When one jet of a pool cleaner rests, this flap must shut its outlet, or water would enter there and bypass the filter. The outlet ends in a flat ring of 51.6 to 56 mm diameter, whose plane and centre are the datum. Its neck widens to 56.4 mm at a shoulder 7.4 mm behind the plane, where a pointer reaches 40 mm above the centre. The flap turns on a 3 mm pin that lies 36.5 mm below the centre and 3 mm behind the plane, in a gap from 9.3 mm left to 13.3 mm right; a closing spring takes the right-hand 6.4 mm, and its leg presses outward on the flap's back 7.2 mm right of the centre, down to 45.5 mm below it. A jet of about 2.4 N opens it. The owner limits the opening between 50° and about half of that with an M3 x 12 knurled screw, which bears on a fixed pad 12.3 mm behind the plane and 40 to 44 mm below the centre. It works in sun and chlorine.

The jet turns the flap with about 2.4 x 36.5 = 88 N mm, so a light disc opens readily. I mould it in ASA for the sun, with a fluted web 1.8 mm thick along the axis and only about 1 mm thick square to the steepest flanks; the flutes stiffen it.

The disc is 61 mm wide and rests on the flat ring. A skirt reaches 7 mm back round the outlet and makes leaks turn a corner. Near the pin it is cut away, where it would strike the outlet as the flap swings. One vent hole, about 4 mm wide, stays open in the web. It lets a little water past the filter: its 16 mm² is under 1% of the outlet's 2090 mm². That still misses the brief, which wants the outlet shut and has no use for a vent: the web must be moulded without the hole. At the top a 3 mm fin carries the outlet's pointer forward, 0.5 mm clear of it.

A lug 15 mm wide takes the pin and leaves the spring its room. Below the pin a tail carries the screw, 8.5 mm from the pin. The threaded boss is 6.4 mm long; its hole is cored, drilled and tapped.

With the screw out, its tip meets the pad at 50°. Turned in by 3 mm, it meets the pad at about 25°. The short lever gives this range in six turns of the 0.5 mm thread.

CAD program (build123d, mm):

```python
"""Outlet flap, closed. The origin is the centre of the outlet's flat ring; x points right, y up and z outward."""

import math
from build123d import *

draft = 1.0
wheel_flutes = 18
pointer_r = 40
flap_seat_s = 125
flap_r = 30.5
flap_pin_v = -36.5
flap_pin_s = 122
flap_pin_d = 3
flap_lug = (-9, 6)
speed_screw_at = (0, -45)
speed_screw_d = 3
speed_boss = (-3, 3.4)
flap_rows = [(4.5, 3.4, 3.4, 0), (6, 3.4, 3.4, 0), (9, 3.2, 3.8, -1), (13, 2.9, 4.3, -2), (17, 2.6, 4.6, -1), (21, 2.3, 4.6, 2), (24, 2.2, 3.9, 6),
             (26, 2.1, 2.6, 9), (27, 2.1, 2.1, 10), (28, 2.1, 2.1, 11)]


def sin(angle):
    return math.sin(math.radians(angle))


def cos(angle):
    return math.cos(math.radians(angle))


def tan(angle):
    return math.tan(math.radians(angle))


def polar(radius, angle):
    return radius * cos(angle), radius * sin(angle)


def post(d, z0, z1, at=(0, 0), slope=draft):
    """A round boss or core, d across at z0 and narrowing toward z1."""
    plane, height = Plane((*at, z0), x_dir=(1, 0, 0), z_dir=(0, 0, z1 - z0)), abs(z1 - z0)
    return Solid.make_cone(d / 2, d / 2 - height * tan(slope), height, plane) if slope else Solid.make_cylinder(d / 2, height, plane)


def rod(d, start, end):
    """A plain cylinder between two points."""
    way = Vector(end) - Vector(start)
    return Solid.make_cylinder(d / 2, way.length, Plane(start, z_dir=way))


def oblong(x0, x1, y0, y1, z, radius=0):
    """A level rectangle with round corners."""
    wire = Wire.make_polygon([(x0, y0, z), (x1, y0, z), (x1, y1, z), (x0, y1, z)])
    return wire.fillet_2d(radius, wire.vertices()) if radius > 0 else wire


def slab(xs, ys, z0, z1, slope=draft, radius=0):
    """A rib, pad or pocket, full size at z0 and narrowing toward z1."""
    (x0, x1), (y0, y1), less = sorted(xs), sorted(ys), abs(z1 - z0) * tan(slope)
    return Solid.make_loft([oblong(x0, x1, y0, y1, z0, radius), oblong(x0 + less, x1 - less, y0 + less, y1 - less, z1, radius and radius - less)], ruled=True)


def turned(outline):
    """An outline (r, z), turned about z."""
    return Solid.revolve(Face(Wire.make_polygon([(r, 0, z) for r, z in outline])), 360, Axis.Z)


def fluted(rows, thick):
    """A round web with curved flutes; the back follows the face."""
    steps = wheel_flutes * 8
    rings = [Wire([Edge.make_spline([(*polar(r, swirl + 360 * k / steps), low + (high - low) * cos(180 * k / 8) ** 4) for k in range(steps)],
                                    periodic=True, parameters=list(range(steps + 1)))]) for r, low, high, swirl in rows]
    return Solid.extrude(Shell.make_loft(rings).faces()[0], (0, 0, -thick))


def flap_vent():
    return slab((7.5, 11), (-22, -18), -1, 6, -3)


pin_z, top, (x, v) = flap_pin_s - flap_seat_s, 2.4, speed_screw_at
with BuildPart() as flap:
    add(turned([(26.8, 0), (28.4, 0), (28.7, -7), (flap_r - 0.15, -7), (flap_r, 0), (flap_r - 0.1, top - 0.6), (flap_r - 0.7, top), (26.8, top)]))
    add(slab((-35, 35), (-35, -16), -8, -2.5), mode=Mode.SUBTRACT)
    add(fluted(flap_rows, 1.8))
    with BuildSketch(Plane.XZ):
        with BuildLine():
            Polyline((0, 7), (0, 4.6), (3.4, 3), (3.6, 1.2), (5.6, 1.2), (5.6, 4))
            TangentArc((0, 7), (5.6, 4), tangent=(1, 0))
        make_face()
    revolve(axis=Axis.Z)
    add(flap_vent(), mode=Mode.SUBTRACT)
    add([slab((-1.5, 1.5), (flap_r - 1, pointer_r - 1), 0, -6.9), slab((-1.5, 1.5), (flap_r - 1, pointer_r - 1), 0, 0.8)])
    with BuildSketch(Plane.YZ.offset(flap_lug[0])):
        with Locations((flap_pin_v, pin_z)):
            Circle(3.5)
        Polygon((flap_pin_v - 3.5, pin_z), (flap_pin_v + 3.5, pin_z), (flap_pin_v + 3.7, 0), (flap_pin_v + 3.5, 1.5), (flap_pin_v - 3.5, 1.5), (flap_pin_v - 3.7, 0), align=None)
    extrude(amount=flap_lug[1] - flap_lug[0])
    with BuildSketch():
        Polygon((flap_lug[0], -28), (flap_lug[0], flap_pin_v - 4), (x - 3, v - 3.4), (x + 3, v - 3.4), (9.5, v - 2), (9.5, flap_pin_v - 4), (flap_lug[1], flap_pin_v - 4), (flap_lug[1], -28.5), align=None)
    extrude(amount=top - 0.2)
    add([post(6.4, 0, z, speed_screw_at) for z in speed_boss])
    add([slab((x0, x0 + 1.5), (flap_pin_v + 3, -29), 0, -2.5) for x0 in (flap_lug[0], flap_lug[1] - 1.5)])
    add([post(speed_screw_d, -5, 5, speed_screw_at, 0), rod(flap_pin_d + 0.25, (-12, flap_pin_v, pin_z), (12, flap_pin_v, pin_z))], mode=Mode.SUBTRACT)

result = flap.part
```
